- Holds the stepper that drives a robot's wrist, inside a printed forearm.
- Datum: the motor's shaft, x along the forearm, away from the wrist.
- Motor: 42.3 mm square, pilot 22 mm, four M3 threads on a 31 mm square, 4.5 mm deep.
- The motor must shift 2.2 mm in all along x, to tighten its belt.
- The forearm has room for the plate's screws only round three points: (−29.5, 5.5), (−29.5, −5.5) and (27, 0). It can be reached from the belt's side.
- Room: x from −38 to 40 mm. Tie rods at (7, ±25.3) limit the height to 47 mm.
- Belt pull: 90 N, 17.5 mm in front of the plate.
- The motor gets hot at rest, and the forearm's plastic softens with heat. On the belt's side a pocket is open to the air and in view, from x = −21.5 to 12.5 mm and at most 39 mm high; round it the forearm's wall lies against the plate.
- 100 a year.

Heat decides the material: the motor's face should rest on metal that passes warmth to the open pocket, so the plate is 5052 aluminium. It also warms the plastic that it lies on, so the motor's current at rest must be set to keep the plate under 60 °C.

Its middle, 45 x 43 mm, covers the whole motor face and passes between the tie rods. Two tongues reach out to the three screws' points and go 4.5 mm past each screw, so little metal is spent beyond the motor's face.

To tighten the belt, the motor slides on the plate while the plate stays fixed. The pilot's hole is a slot 22.3 mm wide, and the four screw holes are slots 3.4 mm wide, all with 2.2 mm of travel along x.

The thickness is 4 mm. An M3x8 screw then enters the motor by 4 mm, short of its 4.5 mm limit, and the three tapped M3 holes get eight turns of thread, so no nuts are needed behind the plate.

Everything is one flat outline, so it is laser cut, then tapped in a jig. Tumbling takes off the burrs, and black anodising suits the visible face.

The part in FreeCAD (millimetres):

```python
"""Pitch motor plate. The motor slides in the plate's slots to tighten its belt, and gives the plate heat; the plate is the dark floor of the forearm's pocket."""

import FreeCAD as App
import Part
from FreeCAD import Vector

CLEARANCE = {2.2: 2.5, 2.5: 2.9, 2.9: 3.3, 3: 3.4, 4: 4.5, 5: 5.5}
PITCH_MOTOR_X = 97.5
PITCH_MOTOR_SLIDE = 2.2
PITCH_PLATE, PITCH_PLATE_T, PITCH_TONGUE = (45, 43), 4, 4.5  # a tongue reaches so far round each of its screws
PITCH_PLATE_FRONT = [(68, -5.5), (68, 5.5)]
PITCH_PLATE_REAR = [(124.5, 0)]

# NEMA 17
MOTOR_PITCH_HOLES = 31  # square of the four screw holes
MOTOR_PITCH_PILOT = 22
Z = Vector(0, 0, 1)


def square(pitch):
    return [(a * pitch / 2, b * pitch / 2) for a in (-1, 1) for b in (-1, 1)]


def pitch_plate_taps():
    return [(x - PITCH_MOTOR_X, z) for x, z in PITCH_PLATE_FRONT + PITCH_PLATE_REAR]


def rounded_plate(x, length, width, radius):
    """A plate from x on, centred on y = 0, with rounded corners."""
    box = Part.makeBox(length, width, PITCH_PLATE_T, Vector(x, -width / 2, 0))
    corners = [e for e in box.Edges if e.BoundBox.ZLength > PITCH_PLATE_T / 2]
    return box.makeFillet(radius, corners)


def slot(u, v, slide, width):
    """A slot along x through the plate; slide is the distance between its end centres."""
    left, right, r = u - slide / 2, u + slide / 2, width / 2
    wire = Part.Wire([
        Part.LineSegment(Vector(left, v - r, 0), Vector(right, v - r, 0)).toShape(),
        Part.Arc(Vector(right, v - r, 0), Vector(right + r, v, 0), Vector(right, v + r, 0)).toShape(),
        Part.LineSegment(Vector(right, v + r, 0), Vector(left, v + r, 0)).toShape(),
        Part.Arc(Vector(left, v + r, 0), Vector(left - r, v, 0), Vector(left, v - r, 0)).toShape(),
    ])
    return Part.Face(wire).extrude(Z * PITCH_PLATE_T)


def pitch_plate_outline():
    (front, half), _, (rear, _) = [(x, abs(z)) for x, z in pitch_plate_taps()]
    body = rounded_plate(-PITCH_PLATE[0] / 2, PITCH_PLATE[0], PITCH_PLATE[1], 4)
    front_tongue = rounded_plate(front - PITCH_TONGUE, PITCH_TONGUE - front, 2 * (half + PITCH_TONGUE), 3)
    rear_tongue = rounded_plate(0, rear + PITCH_TONGUE, 2 * PITCH_TONGUE, 3)
    return body.fuse(front_tongue).fuse(rear_tongue).removeSplitter()


plate = pitch_plate_outline()
plate = plate.cut(slot(0, 0, PITCH_MOTOR_SLIDE, MOTOR_PITCH_PILOT + 0.3))
for u, v in square(MOTOR_PITCH_HOLES):
    plate = plate.cut(slot(u, v, PITCH_MOTOR_SLIDE, CLEARANCE[3]))
for x, y in pitch_plate_taps():
    plate = plate.cut(Part.makeCylinder(3 / 2, PITCH_PLATE_T, Vector(x, y, 0)))  # M3

result = plate
Part.show(result)
```
